Two aerials stand on the roof of a survey aircraft's pod, right on the seam between its shell halves. This part holds both from inside. The datum is the roof's outside at the receiver's centre, with z normal to a plane leaning 5° aft.

- Shell: 1.5 mm thick. Holes: 26.5 mm at the datum, 5.6 mm at 19.5 mm to each side, 12 mm at 29 mm aft. The roof's outside lies nearly 6 mm above the datum plane at the last one.
- Satellite receiver housing: neck 26 mm across, held by two 2.2 x 6.5 mm tapping screws at the side holes, heads seated at z 0.3.
- Aerial jack at the rear hole: hexagon 8 mm, 2 mm high, below; thread 6.35 mm, 14 mm long, upward. Its nut takes 2 mm and the whip 6 mm.
- Landings of 10 g: about 5 N on the housing, 1 N on the whip.
- Fitted through the canopy opening after the pod is closed.
- Yearly need: 150.

The part must follow a curved roof, bridge a seam and line up four holes. At 150 a year I print it in PA12, which needs no tool for the curved face. That face lies 0.15 mm inside the shell, which leaves room for glue across both halves.

A ring 34 mm across surrounds the 26.5 mm bore, so 3.75 mm of wall stands round the receiver's neck. Ears reach out to the two screws. Their 5.4 mm bosses rise through the shell to its outside, so the housing is screwed to solid material and not to thin sheet. The holes are 1.8 mm for the 2.2 mm screws.

At the rear an 11.8 mm boss ends at z 5.2, just under the roof's outside. The jack's thread leaves 14 - 2 - 6 = 6 mm for gripping, and that is the thickness there. Below it a hexagonal pocket, 8.3 mm across flats, keeps the jack from turning while its nut is tightened from outside.

CAD program (build123d, mm):

```python
"""Roof block. Bonded across the roof's seam; its bosses come through the skin, for the receiver's screws and the aerial jack."""

from bisect import bisect
from functools import cache
from math import cos, radians, sin, sqrt, tan
from build123d import *

POD_WALL = 1.5
GLUE = 0.15
DRAFT = 1.5
POD_ROWS = [(0, 0, 78, 78, 2, 2), (8, 30, 49, 103, 2, 2.1), (30, 56, 24, 129, 2.1, 2.3), (70, 76, 8, 156, 2.2, 2.6), (130, 85, 2, 185, 2.4, 3.1),
            (200, 86, 1, 203, 2.4, 3.2), (300, 86, 1, 208, 2.4, 3.2), (380, 86, 1, 216, 2.4, 3.2), (460, 86, 1, 212, 2.4, 3.2), (505, 85, 12, 211, 2.4, 3.2),
            (550, 79, 41, 216, 2.4, 3.1), (590, 69, 73, 232, 2.4, 2.9), (635, 55, 109, 239, 2.4, 2.7), (672, 42, 138, 236, 2.3, 2.4), (692, 32, 153, 226, 2.3, 2.3),
            (700, 27, 159, 220, 2.3, 2.3)]
AERIAL_LEAN, GNSS_Y, WHIP_PITCH = 5, 300, 29
GNSS_SCREW_X = 19.5
GNSS_NECK_D = 26
SCREW_BOSS_D = 5.6
ROOF_BLOCK_T = 9
WHIP_SEAT = 5.2
JACK_BOSS_D = 12
JACK_GRIP = 6
JACK_FLATS = 8
ROOF = Pos(0, GNSS_Y, next(row[3] for row in POD_ROWS if row[0] == GNSS_Y)) * Rot(-AERIAL_LEAN, 0, 0)
UP = (Align.CENTER, Align.CENTER, Align.MIN)
DOWN = (Align.CENTER, Align.CENTER, Align.MAX)
FAR = 300


def smooth(knots, values):
    """A curve through the values that never overshoots them."""
    rates = [(b - a) / (v - u) for u, v, a, b in zip(knots, knots[1:], values, values[1:])]
    slopes = [rates[0], *(2 * p * q / (p + q) if p * q > 0 else 0 for p, q in zip(rates, rates[1:])), rates[-1]]

    def at(u):
        k = min(max(bisect(knots, u) - 1, 0), len(rates) - 1)
        h = knots[k + 1] - knots[k]
        t = (u - knots[k]) / h
        return (1 - t) ** 2 * ((1 + 2 * t) * values[k] + t * h * slopes[k]) + t * t * ((3 - 2 * t) * values[k + 1] + (t - 1) * h * slopes[k + 1])
    return at


POD_CURVES = [smooth([sqrt(row[0]) for row in POD_ROWS], [row[k] for row in POD_ROWS]) for k in range(1, 6)]


def pod_surface(y, angle):
    """A point of the pod's left side; the angle runs from -90 at the belly to 90 at the roof."""
    half, belly, roof, above, below = (curve(sqrt(y)) for curve in POD_CURVES)
    c, s, n = cos(radians(angle)), sin(radians(angle)), above if angle > 0 else below
    r = (abs(c) ** n + abs(s) ** n) ** (-1 / n)
    return Vector(half * r * c, y, (roof + belly) / 2 + ((roof - belly) / 2 - half * r * c * tan(radians(DRAFT))) * r * s)


def pod_line(y, inset, ease=0.0):
    """The left side from belly to roof, that far inside the skin, and further by ease at belly, flank and roof."""
    points = []
    for angle in range(-90, 91, 10):
        depth, source = inset + ease * cos(radians(2 * angle)) ** 2, y - inset
        for _ in range(4):
            p = pod_surface(source, angle)
            normal = (pod_surface(source + 0.01, angle) - p).cross(pod_surface(source, angle + 0.01) - p).normalized()
            source = max(y + depth * normal.Y, 0.01)
        points.append(Vector(p.X - depth * normal.X if abs(angle) < 90 else 0, y, p.Z - depth * normal.Z))
    return points


def pod_ring(y, inset, ease=0.0):
    side = pod_line(y, inset, ease)
    return Wire([Edge.make_spline([*side, *(Vector(-p.X, y, p.Z) for p in side[-2:0:-1])], periodic=True, parameters=list(range(2 * len(side) - 1)))])


@cache
def pod_stretch(start, end, inset):
    """A length of the pod as a solid."""
    bays = max(round((end - start) / 15), 4)
    return Solid.make_loft([pod_ring(start + (end - start) * k / bays, inset) for k in range(bays + 1)])


def both_sides(*points):
    return [(way * x, *rest) for x, *rest in points for way in (1, -1)]


def under_roof(inset):
    return ROOF.inverse() * pod_stretch(GNSS_Y - 30, GNSS_Y + 45, inset)


def jack_pocket():
    """The hole for an aerial jack, and the hexagon that keeps it from turning."""
    with BuildPart() as p:
        with BuildSketch():
            RegularPolygon(JACK_FLATS / 2 + 0.15, 6, major_radius=False)
        extrude(amount=-2 * JACK_GRIP)
        Cylinder(3.3, 2 * JACK_GRIP, align=UP)
    return p.part


def at(place, *point):
    return [round(v, 4) for v in (place * Pos(*point or (0, 0, 0))).position]


inner, outer, pocket = under_roof(POD_WALL + GLUE), under_roof(-0.1), jack_pocket()
with BuildPart() as p:
    with BuildSketch(Plane.XY.offset(-ROOF_BLOCK_T)):
        Circle(GNSS_NECK_D / 2 + 4)
        SlotCenterToCenter(2 * GNSS_SCREW_X, 10)
        SlotCenterPoint((0, WHIP_PITCH - 8), (0, WHIP_PITCH), JACK_BOSS_D + 5)
    extrude(amount=2 * ROOF_BLOCK_T)
    add(inner, mode=Mode.INTERSECT)
    with BuildPart():
        with Locations(*both_sides((GNSS_SCREW_X, 0, -ROOF_BLOCK_T))):
            Cylinder(SCREW_BOSS_D / 2 - 0.1, 2 * ROOF_BLOCK_T, align=UP)
        add(outer, mode=Mode.INTERSECT)
    with Locations((0, WHIP_PITCH, WHIP_SEAT)):
        Cylinder(JACK_BOSS_D / 2 - 0.1, JACK_GRIP, align=DOWN)
    add(Pos(0, WHIP_PITCH, WHIP_SEAT - JACK_GRIP) * pocket, mode=Mode.SUBTRACT)
    Cylinder(GNSS_NECK_D / 2 + 0.25, FAR, mode=Mode.SUBTRACT)
    with Locations(*both_sides((GNSS_SCREW_X, 0))):
        Cylinder(0.9, FAR, mode=Mode.SUBTRACT)

result = p.part
```
